The covers of an indoor robot pull off by hand. Each hangs on catches, and this is the catch's fixed half: one part for all sixteen places on the robot, so 2,400 a year.

Datum: the plate's surface is z = 0, the face towards the cover is x = 0, and the cover lies on the +x side.

- It mounts on flat aluminium plates 5 or 8 mm thick, standing up or hanging down. It is fixed from the plate's far side.
- A 15 mm round magnet in the cover lands flat on the face at z = 16 and must hold with about 40 N.
- A peg on the cover, 12 mm wide, 4.5 mm high and 7 mm long, arrives along x at z = 29. It must be located within 0.25 mm each way, and carries the cover's weight.
- Indoor air, with occasional damp cleaning.

The magnet needs iron to pull on, so the part is mild steel, zinc-plated against damp cleaning. An angle laser cut and folded from 4 mm sheet is enough, and suits 2,400 a year without a tool.

It is 24 mm wide, with a 26 mm foot and a 36 mm upright. The outer bend radius is 8 mm, so the flat face begins at z = 8, just below the magnet's lower edge at 8.5.

The peg's slot is 12.5 x 5 mm, which gives the 0.25 mm each way. It starts at z = 26.5, 3 mm above the magnet, and leaves 5.75 mm of steel at each side.

Two M4 threads in the foot, 12 mm apart, take screws from the plate's far side. The 40 N pull bends the upright by only about 40 × 14/(24 × 4²/6) = 9 MPa.

The model, in build123d:

```python
"""Skin keeper."""

import math
from build123d import *

Y = Vector(0, 1, 0)
Z = Vector(0, 0, 1)
SIDES = LEFT, RIGHT = (-1, 1)
CUT = Mode.SUBTRACT


def both(*points):
    """Each point on the left and on the right."""
    return [(x, s * y, *rest) for s in SIDES for x, y, *rest in points]


KEEPER_T = 4
KEEPER_W = 24
KEEPER_L = 26
KEEPER_H = 36
KEEPER_SCREWS = both((-18, 6))
PEG_W = 12
PEG_T = 4.5
PEG_UP = 29
PEG_PLAY = 0.5


def facing(point, way, across=None):
    """A place whose z points that way."""
    return Location(Plane(origin=point, x_dir=across, z_dir=way))


def block(xs, ys, zs, mode=Mode.ADD):
    with Locations((sum(xs) / 2, sum(ys) / 2, sum(zs) / 2)):
        Box(*(abs(b - a) for a, b in (xs, ys, zs)), mode=mode)


def rods(d, points, start, end, axis=Z, mode=Mode.ADD):
    """Cylinders along an axis; the points give the two other coordinates."""
    k = list(axis).index(1)
    with Locations(*[facing((*p[:k], (start + end) / 2, *p[k:]), axis) for p in points]):
        Cylinder(d / 2, abs(end - start), mode=mode)


def holes(d, points, start, end, axis=Z):
    rods(d, points, start, end, axis, CUT)


def span(size, middle=0):
    return middle - size / 2, middle + size / 2


def folded(points, t):
    """The section of a sheet bent square at each point of its outer face, with an inner radius of one thickness."""
    p = [Vector(q) for q in points]
    ways = [(b - a).normalized() for a, b in zip(p, p[1:])]
    inward = [Z.cross(w) * math.copysign(t, ways[0].cross(ways[1]).Z) for w in ways]
    inner = [p[0] + inward[0], *(q + a + b for q, a, b in zip(p[1:], inward, inward[1:])), p[-1] + inward[-1]]
    with BuildSketch() as section:
        with BuildLine():
            Polyline(*p, *inner[::-1], close=True)
        make_face()
        for bends, radius in ((inner[1:-1], t), (p[1:-1], 2 * t)):
            fillet([v for v in section.vertices() if any((Vector(v) - q).length < 0.01 for q in bends)], radius)
    return section.sketch


def prism(sketch, start, end, axis=Z, mode=Mode.ADD):
    """Extrudes a sketch along an axis; it is drawn in the two other coordinates."""
    plane = (Plane.YZ, Plane.XZ, Plane.XY)[list(axis).index(1)]
    extrude(Pos(axis * start) * (plane * sketch), abs(end - start), dir=axis * math.copysign(1, end - start), mode=mode)


with BuildPart() as keeper:
    prism(folded([(-KEEPER_L, 0), (0, 0), (0, KEEPER_H)], KEEPER_T), *span(KEEPER_W), Y)
    holes(4, KEEPER_SCREWS, 0, KEEPER_T)
    block((-KEEPER_T, 0), span(PEG_W + PEG_PLAY), span(PEG_T + PEG_PLAY, PEG_UP), CUT)

result = keeper.part
```
